- Carries an air shower's ceiling on from the end of the ceiling box to the sliding door leaves, and holds the brush that closes the last gap.
- Datum: the lower edge of the box's upright end wall. The box is 304 stainless and 790 mm wide, and its bend at that edge has an outside radius of 3 mm.
- The leaves slide past 35 mm out from that wall, and reach 25 mm above the ceiling's underside.
- The brush is a self-adhesive strip 7 mm wide and 6 mm high, pile included. It is 832 mm long, and its ends run 21 mm past the box on each side, onto flanges of the cabin walls. Its middle lies 6.5 mm above the ceiling's underside, and the leaf should press it in by 1 mm.
- At each end a support angle lies under the ceiling and covers the 35 mm next to the cabin wall, as far as 25 mm out from the box.
- Room: 797 mm between the angles' upright legs; the door track begins 60 mm above the ceiling's underside.
- It carries only the brush. It is seen from the cabin and wiped daily with 70 % isopropanol.
- Two per unit, 400 a year.

What is wanted is a narrow strip of ceiling with an upright edge for a brush. A plain U of 1.2 mm sheet does both, laser cut and folded twice. It is 304 stainless, so it can be welded to the box and wiped with isopropanol uncoated.

The U is 30 mm wide. That leaves 5 mm to the leaf, so a 6 mm brush is pressed in by the 1 mm asked for. Both edges turn up 15 mm. The brush covers 3 to 10 mm of the front one, above the bend, whose outside radius is 2.4 mm, so the adhesive has a flat face. The rear edge lies flat against the box's end wall and gives the welds a place out of sight. Below it the two bends, 3 and 2.4 mm in outside radius, leave a groove 5.4 mm wide and 3 mm deep across the ceiling, and a cloth doesn't reach its root. So it is filled with neutral-curing silicone sealant after welding, about 2.5 ml for each trim, which withstands the wiping with isopropanol. The sealant is struck off flush, because the ceiling's ends slide in over the support angles.

The length is that of the box, 790 mm. This leaves 3.5 mm at each support angle's upright leg for sliding the ceiling in, and the angles hide all but the outer 5 mm of those gaps from below. The ends stay open.

The model, in OpenSCAD:

```openscad
// Head trim. Carries the ceiling on to the leaves; the brush on its upturned edge closes the slot.
// After welding, the groove between its rear bend and the ceiling box is filled flush with sealant.

$fn = 96;

SKIN = 1.2;
DOOR_LIP = 30;
ROOF_BOX_W = 790;
TRIM_UPTURN = 15;

BEND = SKIN;  // inside radius

// A filled rectangle with rounded corners, taller than the upturns, drawn in from its outer faces by inset.
module outline(inset) {
    offset(r = BEND + SKIN - inset)
        offset(delta = -(BEND + SKIN))
            translate([-DOOR_LIP, 0])
                square([DOOR_LIP, TRIM_UPTURN + 2 * (BEND + SKIN)]);
}

// The section of folded sheet: a flat with an upturn along each edge.
module folded() {
    intersection() {
        difference() {
            outline(0);
            outline(SKIN);
        }
        translate([-DOOR_LIP - 1, -1])
            square([DOOR_LIP + 2, TRIM_UPTURN + 1]);
    }
}

rotate([90, 0, 90])
    linear_extrude(height = ROOF_BOX_W, center = true)
        folded();
```
